An electronics deck in a mobile robot is held beside four upright posts that pass through it. One bracket at each post carries the deck.

- The post is a 20 mm square aluminium profile with a 6 mm slot down its face for M5 slot nuts
- It stands on a steel base plate; the deck's underside must lie 155.5 mm above that plate
- The deck has a 5.5 mm hole, 18 mm out from the post's face and on its centre line; its screw can be reached only from above
- Deck and equipment weigh about 8 kg: 20 N a bracket, 100 N in a jolt
- The deck's height must come right without a gauge
- Dry interior
- Needed: 4,000 a year

A short angle clamped to the slot would carry 100 N, but someone would have to measure its height on every post. I run the vertical leg down to the base plate instead. The leg then sets the 155.5 mm, and the slot nut only holds it against the post.

The part is a 20 mm wide strip of 3 mm mild steel, laser-cut, bent once and zinc plated. It is as wide as the post. In compression the leg sees 100 / 60 = 1.7 N/mm², and bending at the corner adds at most 100 x 18 / 30 = 60 N/mm², so stiffness in handling decides the thickness.

The upper leg reaches 28 mm from the post. Its 6.4 mm hole, 18 mm out, takes a pressed-in M5 nut, because nobody can hold a loose one below the deck. A 5.5 mm hole 18 mm below the top takes the screw into the slot. With both holes at the same distance from the corner, each clears the 3 mm inside bend.

The part in build123d (millimetres):

```python
"""Deck bracket. Its long leg stands on the base plate (the chassis), and so sets the height of the deck.

The origin lies on the centre line of the post's face, level with the deck's underside; x points away from the post, and the base plate is at z = -155.5."""

import math
from build123d import *

WALL = 3
BODY = [(242, 238), (229, 317), (219, 397), (212, 490), (209, 600), (209.5, 735), (211, 870)]
BODY_Z0 = BODY[0][1]
BAND_Z1 = BODY_Z0 - 0.5
CASTOR_H = 70
DECK_T = 3
CHASSIS_T = 6
CHASSIS_Z = CASTOR_H
LOWER_DECK_Z = BAND_Z1 - WALL - DECK_T
CHASSIS_TOP = CHASSIS_Z + CHASSIS_T
POST = 20
BRACKET_HOLE = 18  # from the corner of a deck bracket
CLINCH = {4: 5.4, 5: 6.4}  # holes for clinch nuts
CLEAR = {3: 3.4, 4: 4.5, 5: 5.5, 6: 6.6}  # ISO 273, medium
FAR = 300  # past the edge of any sheet


def pierce(places, diameter, reach=10):
    """A hole along each place's axis."""
    with Locations(*places):
        Cylinder(diameter / 2, 2 * reach, mode=Mode.SUBTRACT)


def tab_outline(width, length, corner):
    with BuildSketch() as outline:
        Rectangle(width, length, align=(Align.CENTER, Align.MIN))
        if corner:
            fillet(outline.vertices().group_by(Axis.Y)[-1], corner)
    return outline.sketch


def flange(root, t, width, length, angle, corner=3, stub=0, relief=0, radius=None):
    """A flange with an inside radius of t, if none is given. root lies on the sheet's underside where the bend starts, and its y points outward.

    stub fills the sheet up to the root, relief clears it beside and beyond. Gives the like place at the flange's end."""
    if relief:
        with Locations(root * Pos(0, -relief, 0)):
            Box(width + 2 * relief, FAR, t, align=(Align.CENTER, Align.MIN, Align.MIN), mode=Mode.SUBTRACT)
    if stub or relief:
        with Locations(root):
            Box(width, stub or relief, t, align=(Align.CENTER, Align.MAX, Align.MIN))
    centre = t + (radius or t) if angle > 0 else -(radius or t)
    section = Pos(0, 0, t / 2) * Face.make_rect(width, t, Plane.XZ)
    add(root * Solid.revolve(section, abs(angle), Axis((0, 0, centre), (math.copysign(1, angle), 0, 0))))
    leg = root * Pos(0, 0, centre) * Rot(angle, 0, 0) * Pos(0, 0, -centre)
    extrude(leg * tab_outline(width, length, corner), amount=t)
    return leg * Pos(0, length, 0)


with BuildPart() as bracket:
    extrude(Pos(2 * DECK_T, 0, -DECK_T) * Rot(0, 0, -90) * tab_outline(POST, 22, 3), amount=DECK_T)
    flange(Pos(2 * DECK_T, 0, -DECK_T) * Rot(0, 0, 90), DECK_T, POST, LOWER_DECK_Z - 2 * DECK_T - CHASSIS_TOP, -90)
    pierce([Pos(BRACKET_HOLE, 0, 0)], CLINCH[5])
    pierce([Pos(0, 0, -BRACKET_HOLE) * Rot(0, 90, 0)], CLEAR[5])

result = bracket.part
```
